A spring-loaded locking pin, 9.7 mm thick, slides through a 10 mm hole in a bracket wall. Inside the bracket a retaining clip, 16 mm across, sits on the pin 40.4 mm from that wall when the pin is home. Between clip and wall goes a coil spring of 16.4 mm outside and 14.0 mm inside diameter, which should be about 38 mm long at rest. Design the piece on the pin that gives the spring a seat at the clip and stops the pin after a pull of 13 mm. Users pull with 20 N, but allow for a tug of 200 N. It works in damp outdoor air, and 300 are needed a year.

Seat and stop can be one flanged sleeve, turned from bar in a single piece. Brass cuts cleanly, does not rust on the pin and needs no plating.

The length follows from the travel: 40.4 - 13 = 27.4 mm. When the pin has been pulled that far, the sleeve's end meets the wall.

The body is 13 mm in diameter, so the spring runs over it with 0.5 mm all round. It is also 3 mm larger than the hole in the wall and cannot enter it. A tug of 200 N presses on 54 mm² of end face, under 4 MPa.

The rim is 18 mm across and 2 mm thick. It covers the whole end of the spring and leaves it 38.4 mm. The 10 mm bore slides freely on the pin.

The part in build123d (millimetres):

```python
"""Index sleeve. Seats the index spring and ends the pin's travel.

The rim lies on the clip at z = 0, and Z points to the bracket wall that ends the travel.
"""

from build123d import *

SHEET = 3.04
INDEX_PULL = 13
INDEX_W = 48
INDEX_HOLE = 10
SLEEVE_D = 13
SLEEVE_RIM_D = 18
SLEEVE_RIM = 2
INDEX_GRIP = INDEX_W - SHEET - 1.5  # from the outer face of the bracket wall, where the pin's knob rests, to the clip


def at_z(z):
    return Plane.XY.offset(z)


def outline(plane, points, r=0):
    with BuildSketch(plane) as sketch:
        Polygon(*points, align=None)
        if r:
            fillet(sketch.vertices(), r)
    return sketch.sketch


def discs(plane, d, points=((0, 0),)):
    with BuildSketch(plane) as sketch:
        with Locations(*points):
            Circle(d / 2)
    return sketch.sketch


def cut(sketch, depth=20):
    extrude(sketch, depth, both=True, mode=Mode.SUBTRACT)


def holes(plane, d, points=((0, 0),), depth=20):
    cut(discs(plane, d, points), depth)


def turned(*profile):
    """Revolves a profile of (radius, z) about Z."""
    revolve(outline(Plane.XZ, profile), Axis.Z)


length = INDEX_GRIP - SHEET - INDEX_PULL
with BuildPart() as part:
    turned((0, 0), (SLEEVE_RIM_D / 2, 0), (SLEEVE_RIM_D / 2, SLEEVE_RIM), (SLEEVE_D / 2, SLEEVE_RIM), (SLEEVE_D / 2, length), (0, length))
    holes(at_z(0), INDEX_HOLE, depth=length)

result = part.part
```
